Two folding blades have to be carried on a drone motor at 6,000 rpm. Each pulls outward with 910 N and bends its pivot with 1.2 N m. The pivots are 21 mm either side of the axis, and the blades must swing at least 95° both ways and stay where they are put.

Motor side, from its flat top: a 5.96 mm shaft stands 7 mm proud with an M4 thread in its end, and there are M3 threads 7.5 mm either side. Outside a radius of 14 mm the motor's top is at least 1.5 mm lower.

At each pivot go, from below, a wave spring (7.8 across, 1.8 high when fitted), a 12 × 0.5 washer, the blade root (13 across, 4 thick) and another washer, all round a 5 mm steel sleeve. An upper plate rests on both sleeves and is held by an M3 screw through each. A slot of 24 × 9 mm through its middle, along the line of the pivots, lets in the motor screws and clears their heads; those of the two M3 screws are 3 mm high. 240 a year.

I leave the hub open at the top, so spring, washers and blade are simply laid over the sleeve. A closed fork would have to take them sideways with the spring pressed flat.

Each sleeve stands 0.8 mm deep in a 5 mm seat, and the upper plate holds its other end. The lower seat gets up to 510 N from pull and bending, or at least 130 MPa of bearing pressure, so the hub is 7075. The ears are 4.8 mm thick with a 1 mm radius at the root. Bosses of 1.5 mm underneath lengthen the M3 threads to 4.1 mm. The spring has its own seat, 1.4 mm deep.

The middle block is 27 mm long and 12.5 wide, which lets the blades swing about 98°. It ends 0.2 mm below the upper plate, so the plate clamps the sleeves alone. A pocket sinks the three motor screws' heads by 2.5 mm.

The bore and the seats of both pivots are milled in one set-up, so both pivots match.

The model, in OpenSCAD:

```openscad
// Propeller hub. Open at the top, so that springs, washers and blades are laid over the sleeves.

$fn = 96;
EPS = 0.01;

M3 = 3;
M3_CLEAR = 3.4;
BEARING_ID = 6;
HUB_W = 12.5;
PIVOT_X = 21;
HUB_BLOCK = 13.5;
HUB_EAR = 4.8;
HUB_ROOT_R = 1;
ROOT_T = 4;
WASHER_T = 0.5;
WAVE_SPRING = [7.8, 1.8, 0.8];  // diameter, fitted height and wall: 30 N, and 2.8 high when free
SPRING_SEAT_D = 8;
BLADE_FLOAT = 0.4;  // under the lower washer; root, washers and sleeve stray by 0.25 together, which leaves the spring 22 to 37 N
ROOT_Z = HUB_EAR + BLADE_FLOAT + WASHER_T + ROOT_T / 2;
SPRING_SEAT_Z = HUB_EAR + BLADE_FLOAT - WAVE_SPRING[1];
HUB_CAP_Z = ROOT_Z + ROOT_T / 2 + WASHER_T;
HUB_H = HUB_CAP_Z - 0.2;  // the cap rests on the sleeves alone
HUB_SCREW_X = 7.5;
HUB_POCKET = [24, 9, 2.5];  // length, width and depth
PIVOT_D = 5;
PIVOT_SEAT = 0.8;
PIVOT_BOSS = [6.5, 1.5];  // diameter and height
PIVOT_SEAT_Z = SPRING_SEAT_Z - PIVOT_SEAT;


module slot(length, width) {
    hull()
        for (s = [-1, 1])
            translate([s * (length - width) / 2, 0])
                circle(d = width);
}

module hole(x, z, d) {
    translate([x, 0, z])
        cylinder(d = d, h = HUB_H - z + 1);
}

// Side view: the ears and the block, with a fillet at each root of the block.
// It runs past the plan at the ends, the bottom and the top.
module side() {
    length = 2 * PIVOT_X + HUB_W + 2;
    offset(r = -HUB_ROOT_R) offset(delta = HUB_ROOT_R)
        union() {
            translate([-length / 2, -1])
                square([length, HUB_EAR + 1]);
            translate([-HUB_BLOCK, -1])
                square([2 * HUB_BLOCK, HUB_H + 2]);
        }
}

module body() {
    intersection() {
        linear_extrude(HUB_H)
            slot(2 * PIVOT_X + HUB_W, HUB_W);
        rotate([90, 0, 0])
            linear_extrude(HUB_W + 2, center = true)
                side();
    }
}

difference() {
    union() {
        body();
        for (s = [-1, 1])
            translate([s * PIVOT_X, 0, -PIVOT_BOSS[1]])
                cylinder(d = PIVOT_BOSS[0], h = PIVOT_BOSS[1] + 1);
    }
    translate([0, 0, HUB_H - HUB_POCKET[2]])
        linear_extrude(HUB_POCKET[2] + EPS)
            slot(HUB_POCKET[0], HUB_POCKET[1]);
    hole(0, -EPS, BEARING_ID);
    for (s = [-1, 1]) {
        hole(s * HUB_SCREW_X, -EPS, M3_CLEAR);
        hole(s * PIVOT_X, -PIVOT_BOSS[1] - EPS, M3);
        hole(s * PIVOT_X, PIVOT_SEAT_Z, PIVOT_D);
        hole(s * PIVOT_X, SPRING_SEAT_Z, SPRING_SEAT_D);
    }
}
```
